Six of these carry and drive a 12 kg crawler through round sewers from 140 to 610 mm bore. Each must grip wet, slimy pipe.

From the rim's inner face, which runs 44 mm from the crawler's centre plane:
- Rim: steel, 70 mm in diameter and 9 mm wide, with a 5 mm chamfer on its outer edge.
- Hub flange: 52 mm in diameter, from 9 to 12 mm outwards.
- Rolling diameter: 86 mm.
- The hull's flank is 7 mm inboard.
- Torque: up to 5.2 N m on one wheel.
- The tyre must stay on the rim without clips, and be cheap to tool.

900 a year.

TPU grips and resists grit. Moulded straight onto the primed rim it needs no clips, and the steel keeps it from shrinking.

The tread is 86 mm across for only 2.5 mm of width, beside a 1 mm chamfer on the inner edge. From there a cone falls to 63 mm at the outer face, leaning 50° to the axle. In a 140 mm pipe the wall leans asin(52 / 70) = 48° at that place, so the cone lies almost along it. In large pipes the narrow tread carries.

There are 8 mm of TPU under the tread. On the outer side it wraps over the rim's chamfer and ends 0.2 mm from the hub flange.

Eighteen notches, 1.6 mm wide and deep, give edges that cut through slime. They open at the inner face and run out along the cone, so a plain two-part mould can draw.

CAD program (FreeCAD, mm):

```python
"""Tyre. z runs outwards along the axle from the crawler's centre plane; the rim's inner face is at z = 44."""

import FreeCAD as App
import Part
from FreeCAD import Vector

WHEEL_D = 86
TYRE_IN, TYRE_OUT, TREAD_END, TYRE_FACE_R = 44, 57, 47.5, 31.5
NOTCHES, NOTCH_W, NOTCH_DEEP = 18, 1.6, 1.6
RIM_R = 35
RIM_OUT = 53
HUB_R = 26


def section(corners):
    """Half a turned section, (radius, station) a corner; a third number chamfers that corner."""
    points = []
    for k, corner in enumerate(corners):
        here = Vector(corner[0], 0, corner[1])
        beside = [Vector(c[0], 0, c[1]) for c in (corners[k - 1], corners[(k + 1) % len(corners)])]
        points += [here + (b - here).normalize() * corner[2] for b in beside] if len(corner) > 2 else [here]
    return Part.Face(Part.makePolygon(points + points[:1]))


origin, axle = Vector(0, 0, 0), Vector(0, 0, 1)
r, lip = WHEEL_D / 2, HUB_R + 0.2
tyre = section([(RIM_R, TYRE_IN), (r, TYRE_IN, 1), (r, TREAD_END), (TYRE_FACE_R, TYRE_OUT), (lip + 0.3, TYRE_OUT),
                (lip, RIM_OUT), (RIM_R - 5, RIM_OUT), (RIM_R, RIM_OUT - 5)]).revolve(origin, axle, 360)
notch = [(r - NOTCH_DEEP, TYRE_IN - 1), (r + 1, TYRE_IN - 1), (r + 1, TYRE_OUT), (TYRE_FACE_R + 0.2, TYRE_OUT), (r - NOTCH_DEEP, TREAD_END - 0.8)]
cutter = section(notch).translated(Vector(0, -NOTCH_W / 2, 0)).extrude(Vector(0, NOTCH_W, 0))
tyre = tyre.cut([cutter.rotated(origin, axle, k * 360 / NOTCHES) for k in range(NOTCHES)])

# The first notch sits 5 degrees round from +x
result = tyre.rotated(origin, axle, 5)
Part.show(result)
```
